Inside a hollow shaft of 21 mm bore, a motor's rotor drives a pinion shaft through this piece. Count from the pinion shaft's end face toward the motor. The pinion shaft ends in a tang 5.92 mm thick, 12 mm wide and 7 mm long. The rotor's tang is 5.92 mm thick, 18 mm wide and 15 mm long; its tip stands at 12.5 mm with the brake on and moves to 14.5 mm when it lifts. A shoulder screw stands in the pinion shaft's end: shoulder 4 mm by 6 mm long, head 7 mm by 3 mm. The shafts may be 0.5 mm out of line. Torque is 1.05 N m at 3,380 rpm and 2.5 N m at starts, in grease. Yearly need: 1,500.

Offset shafts and a sliding rotor suit an Oldham cross: a cylinder with a 6 mm slot in each end, one square to the other. The tangs are steel and slide at every turn, so the cross is phosphor bronze, turned from 20 mm bar and slotted on a mill. The bore leaves it 0.5 mm all round.

The slots differ. The pinion's is 7 mm deep. The rotor's is 15 mm deep, which keeps 9 to 11 mm of its tang engaged over the stroke, not counting the lead-in. At 2.5 N m the narrow tang presses its edges with about 18 MPa.

Without a hold, the cross could slide 5 mm after the lifted rotor, and less than 1 mm of the short tang would still drive. The screw prevents that: its shoulder passes a 5 mm hole, which allows the 0.5 mm offset, through a floor 5.5 mm thick, which floats by 0.5 mm. An 8 mm counterbore sinks the head below the slot's floor, out of the rotor's way. Chamfers of 0.8 mm lead the tangs in.

The model, in build123d:

```python
"""Coupling cross. Floats between the tangs of rotor and pinion shaft, and takes up 0.5 of offset between them.
A shoulder screw in the pinion shaft, which turns with it, holds it back as the rotor lifts.
z counts from the cross's rotor end toward the pinion shaft, whose end face stands at z = 24.5. CROSS_Y (the cross's rotor end)
and PINION_TANG (the tang's end and root) count the same way, from a datum farther along the shafts"""

from build123d import *

EDGE = 0.5  # the usual chamfer
CROSS_Y, CROSS_D, CROSS_L, CROSS_SLOT, CROSS_DEPTHS, CROSS_LEAD = -46, 20, 31, 6, (15, 7), 0.8  # the deeper slot takes the rotor's stroke
CROSS_HOLE_D = 5
CROSS_SINK_D = 8
CROSS_SCREW_SHOULDER = (4, 6)
PINION_TANG = (-21.5, -14.5)
CROSS_SINK = PINION_TANG[0] - CROSS_SCREW_SHOULDER[1] - CROSS_Y


def outline(*corners, on=Plane.XY, grown=0):
    """A sketch through corners (u, v) or (u, v, radius)."""
    points = [c[:2] for c in corners]
    clockwise = sum(a[0] * b[1] - a[1] * b[0] for a, b in zip(points, points[1:] + points[:1])) < 0
    with BuildSketch(on) as sketch:
        Polygon(*(points[::-1] if clockwise else points), align=None)
        for u, v, radius in (c for c in corners if len(c) == 3):
            fillet(sketch.vertices().sort_by_distance((u, v, 0))[0], radius)
        if grown:
            offset(amount=grown, kind=Kind.INTERSECTION)
    return sketch.sketch


def half_section(*corners):
    """The half section (r, z) of a round piece."""
    return outline(*corners, on=Plane.XZ)


def spans(start, *steps):
    """A shaft from z = start, by steps (diameter, end) or, for a cone, (diameter, end, diameter there), as the two corners (r, z) of each step."""
    return [((d / 2, z), ((cone or [d])[0] / 2, end)) for z, (d, end, *cone) in zip((start, *(step[1] for step in steps)), steps)]


def stepped(start, *steps, lead=EDGE):
    """The half section of a solid shaft, chamfered at both ends; a negative lead flares the ends of a bore."""
    (first, _), *corners, (last, end) = dict.fromkeys(corner for span in spans(start, *steps) for corner in span)
    return half_section((0, start), (first - lead, start), (first, start + abs(lead)), *corners, (last, end - abs(lead)), (last - lead, end), (0, end))


half = CROSS_SLOT / 2
with BuildPart() as cross:
    revolve(stepped(0, (CROSS_D, CROSS_L)), Axis.Z)
    for plane, face, way, depth in zip((Plane.XZ, Plane.YZ), (0, CROSS_L), (1, -1), CROSS_DEPTHS):
        side = [(half + CROSS_LEAD, face), (half, face + way * CROSS_LEAD), (half, face + way * depth)]
        extrude(outline(*side, *[(-u, z) for u, z in side[::-1]], on=plane), amount=CROSS_D, both=True, mode=Mode.SUBTRACT)
    with Locations(Plane.YX):
        CounterBoreHole(CROSS_HOLE_D / 2, CROSS_SINK_D / 2, CROSS_SINK)

result = cross.part
```
